A water-filled ultrasound head touches the skin through a window, which a user can change; two are fitted per machine, 200 a year without spares. The window closes a Ø40 opening. It is clamped at its edge between a 0.5 mm silicone seal and the 1.5 mm lip of a screwed ring, whose lip is also open to Ø40. To get there it must pass the ring's M48 × 1 thread, about 46.9 mm at its core. The window has to meet the skin 5 mm beyond the ring's face, press air out of the gel, and keep its shape when the pump stops. Water behind it reaches 0.3 bar; when the pump stops, it pulls inward with up to 0.12 bar, because the tank stands as much as 1.2 m below the head. The head rests with 30 N, and 1 MHz ultrasound must pass with little loss.

A flat film would trap air in the gel and sag without pressure. This one is formed as a shallow dome, so its middle meets the skin first and drives the air outward.

Low-density polyethylene is soft and carries sound much like water does. At 0.8 mm it holds its own shape. At 0.3 bar the dome, 32.5 mm in radius, sees 0.03 × 32.5 / (2 × 0.8) = 0.6 N/mm², far below what the material bears. Against the suction of a stopped pump, 0.012 N/mm², it must not buckle. With a modulus of about 200 N/mm², a perfect dome would do so at 1.2 × 200 × (0.8 / 32.5)² = 0.145 N/mm²; a real one may reach only a fifth of that, 0.029 N/mm², which is still over twice the suction. That holds for a short stop. Overnight, polyethylene creeps and its modulus may fall to half or less, which leaves 0.0145 N/mm² at best, hardly more than the suction. So a formed window must first be held at 0.12 bar of suction overnight. If it dents, the wall must become 1 mm, which gives 0.023 N/mm² at half the modulus; the ring stops on the film, so it takes the thicker flange.

The dome is Ø39 at its base, which leaves 0.5 mm all round in the ring's opening. It rises 6.5 mm from the flange: 1.5 mm through the lip and 5 mm beyond. The flange is Ø46.6, so it passes the thread and gives the lip 3.3 mm to clamp. Vacuum forming over a simple post suits a few hundred a year, and the flange is trimmed afterwards.

CAD program (CadQuery, mm):

```python
"""Membrane. A formed cushion of soft polyethylene: it meets the skin with its middle first and presses the air out through the gel, and it keeps its shape when the pump stops."""

import cadquery as cq

NOSE_D = 48
CUSHION_D, CUSHION_PROUD = 39, 5  # the membrane's dome, which stands out of the ring
FILM_T = 0.8
LIP_T = 1.5

FILM_D, CUSHION_H = NOSE_D - 1.4, LIP_T + CUSHION_PROUD
CUSHION_R = ((CUSHION_D / 2) ** 2 + CUSHION_H**2) / (2 * CUSHION_H)


def cushion(inset):
    """The membrane's outside, dome up, with the water's side of its flange on z = 0; with inset, the room inside it."""
    ball = cq.Workplane("XY", origin=(0, 0, FILM_T + CUSHION_H - CUSHION_R)).sphere(CUSHION_R - inset)
    above = cq.Workplane("XY").circle(FILM_D / 2).extrude(2 * CUSHION_H)
    body = ball.intersect(above)
    if not inset:
        body = body.union(cq.Workplane("XY").circle(FILM_D / 2).extrude(FILM_T))
    return body


film = cushion(0).cut(cushion(FILM_T))

result = film
```
